A single-cylinder petrol engine on an unmanned aircraft is held ahead of its mount plate by four of these posts, with a generator running between them. Measured from the rear face of the engine's flange on the crankshaft's axis, the plate's face lies 83.65 mm back. Flange (8 mm thick) and plate (6.35 mm) both have 5.5 mm clearance holes on a 76 mm square, and the generator's rim is 84 mm across. Engine torque peaks and 4 g manoeuvres put up to 270 N sideways on each post, reversing with every firing stroke, among oil, petrol and warmth. We need 160 a year.

The post has to bridge 83.65 mm, stay clear of the generator and take a screw at each end. I turn it from 12 mm bright 6061-T6 bar, faced to length so that all four match and the engine sits square.

The holes lie 53.7 mm from the crankshaft's axis. A 12 mm post therefore clears the 42 mm radius of the generator's rim by 5.7 mm.

With both ends held, 270 N gives 270 × 83.65/2 = 11.3 N m at each end. The weakest section is the threaded one, 12 mm outside and 5 mm inside, with 165 mm³. That makes 69 MPa, a quarter of the yield of 276. But the load reverses with every firing stroke, so fatigue decides: 6061-T6 bears about 97 MPa for 500 million reversals, 1.4 times as much. The thread's notch lies at the bore, where the bending is only 69 × 5/12 = 29 MPa; tripled by the notch, that is 86 MPa. The post holds, but with only about a tenth in hand there. The same bar in 7075-T6, good for about 159 MPa, would raise that to 1.8 times.

Each end is tapped M5 for 14 mm in a hole 17 mm deep, so the middle 50 mm stays solid. A 0.5 mm chamfer breaks both rims.

The model, in CadQuery:

```python
"""Engine standoff, on its own axis: z runs from the mount plate's face (0) forward to the engine's flange."""

import cadquery as cq

FRONT_FIREWALL = 396
FRONT_DRIVER = 102
ENGINE_FLANGE = 184
ISOLATOR = 20
MOUNT_PLATE = 6.35
MOUNT_FACE = FRONT_FIREWALL - FRONT_DRIVER - ISOLATOR - MOUNT_PLATE

STANDOFF_D, STANDOFF_LENGTH, STANDOFF_THREAD = 12, MOUNT_FACE - ENGINE_FLANGE, 14

post = (
    cq.Workplane("XY")
    .circle(STANDOFF_D / 2)
    .extrude(STANDOFF_LENGTH)
    .edges("<Z or >Z")
    .chamfer(0.5)
)
for end in (">Z", "<Z"):
    post = (
        post.faces(end)
        .workplane(origin=(0, 0, 0))
        .hole(5, STANDOFF_THREAD)
        .faces(end)
        .workplane(origin=(0, 0, 0))
        .hole(4.2, STANDOFF_THREAD + 3)
    )

result = post
```
